Three status lamps of a pool cleaner shine through slots in its ABS control panel, and one piece has to light all three and keep the water out. Taking the panel's underside as datum, the slots are 3.4 x 9.2 mm with round ends, side by side at 9.5 mm spacing; the panel's face is 2.4 mm up around them and 3 mm elsewhere. Below the panel, 31 x 18 mm is free round the middle slot, down to a circuit board at -7 mm, save for one corner, where a slanting wall takes 6.5 mm of the length and 6 mm of the width. The machine works under 3 m of water, which pushes the piece away from the panel, and lies in the sun between runs. The customer takes 30,000 machines a year, with one piece in each.

Water pushes the lens inward, off its seat, so it needs a joint that holds as well as seals. A weld does both without glue or gasket. Polycarbonate passes light, welds to ABS and stands knocks, and in a UV-stabilised grade, which this part needs, it stands sun too.

A flange 26.4 x 13.2 mm and 1.6 mm thick lies under the panel, 2 mm beyond the slots all round. Its rounded corner clears the slanting wall by 0.5 mm. On this land runs a ridge 0.6 mm wide and 0.4 mm high, which ultrasound melts into the panel. Water fills the slots up to the ridge, about 267 mm², and pulls with 267 x 0.03 = 8 N. Over some 67 mm of weld 0.6 mm wide that is 0.2 MPa.

Three light guides, 3.2 x 9 mm at the foot, rise through the slots with 0.1 mm of play and stand 0.2 mm above the main face. They narrow by 2° for the mould. The gate is at the flange's end, out of sight.

The part in CadQuery (millimetres):

```python
"""Lamp lens. The panel's underside lies at z = 208, the middle slot at x = 66.5, y = -31.5."""

from math import radians, tan
import cadquery as cq

DRAFT = 2
DECK_Z = 211
PANEL_SEAT_Z = 208
LAMPS = [(57 + 9.5 * k, -31.5) for k in range(3)]
LAMP_SLOT, LENS_LAND, LENS_T, RIDGE_W, RIDGE_H = (3.4, 9.2), 2, 1.6, 0.6, 0.4  # the land and its welding ridge
PLAY = 0.2


def taper(length, draft=DRAFT):
    return abs(length) * tan(radians(draft))


def oblong(length, width, r, inset=0):
    """A rectangle with rounded corners, drawn in by inset."""
    return cq.Sketch().rect(length - 2 * inset, width - 2 * inset).vertices().fillet(r - inset)


def stack(x, y, z, height, lower, upper):
    """A solid between two outlines, the upper one at height above z."""
    return (
        cq.Workplane("XY", origin=(x, y, z))
        .placeSketch(lower, upper.moved(cq.Location(cq.Vector(0, 0, height))))
        .loft(ruled=True)
    )


LAMP_FIELD = (LAMPS[2][0] - LAMPS[0][0] + LAMP_SLOT[0], LAMP_SLOT[1], LAMP_SLOT[0] / 2)


def weld_ridge(inset):
    """The energy director, drawn as moulded: ultrasound melts it into the panel's underside."""

    def flank(s):
        return stack(
            *LAMPS[1], PANEL_SEAT_Z, RIDGE_H,
            oblong(*LAMP_FIELD, inset + s * RIDGE_W / 2),
            oblong(*LAMP_FIELD, inset + s * 0.05),
        )

    return flank(-1).cut(flank(1))


def make_lamp_lens():
    lens = (
        cq.Workplane("XY", origin=(*LAMPS[1], PANEL_SEAT_Z - LENS_T))
        .placeSketch(oblong(*LAMP_FIELD, -LENS_LAND))
        .extrude(LENS_T)
        .union(weld_ridge(-LENS_LAND / 2))
    )
    length, width = LAMP_SLOT[0] - PLAY, LAMP_SLOT[1] - PLAY
    r = length / 2 - 0.1
    height = DECK_Z + 0.2 - PANEL_SEAT_Z
    for x, y in LAMPS:
        lens = lens.union(
            stack(x, y, PANEL_SEAT_Z, height, oblong(length, width, r), oblong(length, width, r, taper(height)))
        )
    return lens


result = make_lamp_lens()
```
